One of a toy mouse's two wheels must be driven forward but run free in reverse. It turns on a 1.5 mm steel axle and carries a rubber tyre 14 mm outside, 11.3 mm inside and 2.2 mm wide, with a 0.3 mm groove in its bore that four flats interrupt. Measured outward from the wheel's middle plane, the gear case ends at −3.6 mm round the axle and, from 3.6 mm off the axis outward, at −1.7 mm, where it holds the motor; a disc fixed to the axle starts at +0.2 mm and has two opposite sprung fingers, 1 mm wide, that reach out to 4.78 mm radius. The tyre slips at about 0.4 N mm, there is hair about, and 300,000 are needed a year.

The fingers need steps to push on, so the wheel's outer face has a pocket 1.2 mm deep with 15 ratchet teeth. Each steps from 4.8 to 4.5 mm radius and has a ramp behind it, over which the fingers slide in reverse. Because 15 is odd, the two opposite fingers catch in turn. The wheel picks up within 12°, or 1.5 mm of travel.

The pocket shortens the bore, so a 3.4 mm hub reaches inward to 0.1 mm from the gear case. That gives 3.3 mm of bearing behind the lead-in, at 1.56 mm diameter, which limits the wheel's wobble to about 1°. Acetal runs on the steel axle without a bush.

The rim is 11.5 mm across and stretches the tyre by about 2 %. A ridge 0.3 mm high sits in the tyre's groove and keeps it on, and four flats on the ridge stop it from creeping round. The tool parts at this ridge.

CAD program (build123d, mm):

```python
"""Free wheel."""

import math
from build123d import *

WALL = 1.0
DRAFT = 1  # degrees
RUN = 0.06  # on the diameter of a running fit
SNUG = 0.02  # how far the ridge's flats lie outside the tyre's seat
LEAD_IN, BREAK = 0.3, 0.2  # chamfers of seats, and of edges and small shafts' ends
BLEND = 0.3  # inside corners
AXLE_D = 1.5
WHEEL_W = 2.6
TRACK = 19.2
RIM_R, RIDGE, RIDGE_FLATS, HUB_R = 5.75, 0.3, 4, 1.7
RATCHET_TEETH, RATCHET_ROOT, RATCHET_TIP, RATCHET_W = 15, 4.8, 4.5, 1.2
FREE_HUB_X = 6.1
BASE = (Align.CENTER, Align.CENTER, Align.MIN)


def polar(r, degrees):
    return Vector(r, 0).rotate(Axis.Z, degrees)


def lean(height):
    return abs(height) * math.tan(math.radians(DRAFT))


def post(at, d, foot, tip, mode=Mode.ADD):
    """A boss or cored hole along z, of diameter d at its tip, with draft toward its foot."""
    radii = (d / 2 + lean(tip - foot), d / 2)[::1 if tip > foot else -1]
    with Locations((*tuple(at)[:2], min(foot, tip))):
        Cone(*radii, abs(tip - foot), align=BASE, mode=mode)


def rod(at, d, z0, z1, mode=Mode.ADD):
    """A plain round seat or pin along z."""
    with Locations((*tuple(at)[:2], min(z0, z1))):
        Cylinder(d / 2, abs(z1 - z0), align=BASE, mode=mode)


def bore(at, d, mouth, end, lead=LEAD_IN):
    """A seat with a lead-in at its mouth."""
    rod(at, d, mouth, end, Mode.SUBTRACT)
    with Locations(Pos(*tuple(at)[:2], mouth) * Rot(0 if end > mouth else 180, 0, 0)):
        Cone(d / 2 + lead, d / 2, lead, align=BASE, mode=Mode.SUBTRACT)


def wheel_rim(r=RIM_R):
    """The tyre's seat. Its ridge holds the tyre on, and the flats of the ridge turn it."""
    half = WHEEL_W / 2
    with BuildPart() as rim:
        with BuildSketch(Plane.XZ):
            Polygon((0, -half), (r - BREAK, -half), (r, BREAK - half), (r, -2 * RIDGE), (r + RIDGE, -RIDGE), (r + RIDGE, RIDGE),
                    (r, 2 * RIDGE), (r, half - BREAK), (r - BREAK, half), (0, half), align=None)
        revolve(axis=Axis.Z)
        with PolarLocations(r + SNUG, RIDGE_FLATS, start_angle=180 / RIDGE_FLATS):
            Box(WALL, r, WHEEL_W, align=(Align.MIN, Align.CENTER, Align.CENTER), mode=Mode.SUBTRACT)
    return rim.part


def wheel_recess(z0, z1):
    """A ring-shaped hollow from the web at z0 out to the face at z1."""
    with BuildSketch(Plane.XZ) as hollow:
        Polygon((HUB_R, z0), (RATCHET_ROOT, z0), (RATCHET_ROOT, z1), (HUB_R, z1), align=None)
        fillet(hollow.vertices().sort_by_distance(((HUB_R + RATCHET_ROOT) / 2, z0))[:2], BLEND)
    revolve(hollow.sketch, Axis.Z, mode=Mode.SUBTRACT)


half, step, hub = WHEEL_W / 2, 360 / RATCHET_TEETH, FREE_HUB_X - TRACK / 2
with BuildPart() as wheel:
    add(wheel_rim())
    with BuildSketch(Plane.XY.offset(half)):
        tooth = [(RATCHET_ROOT, -0.3 * step), (RATCHET_ROOT, 0), (RATCHET_TIP, 0)]
        Polygon(*(polar(r, k * step + turn) for k in range(RATCHET_TEETH) for r, turn in tooth), align=None)
    extrude(amount=-RATCHET_W, mode=Mode.SUBTRACT)
    wheel_recess(half - RATCHET_W - WALL, -half)
    post((0, 0), 2 * HUB_R - 2 * lean(hub + half), -half, hub)
    bore((0, 0), AXLE_D + RUN, hub, half)

result = wheel.part
```
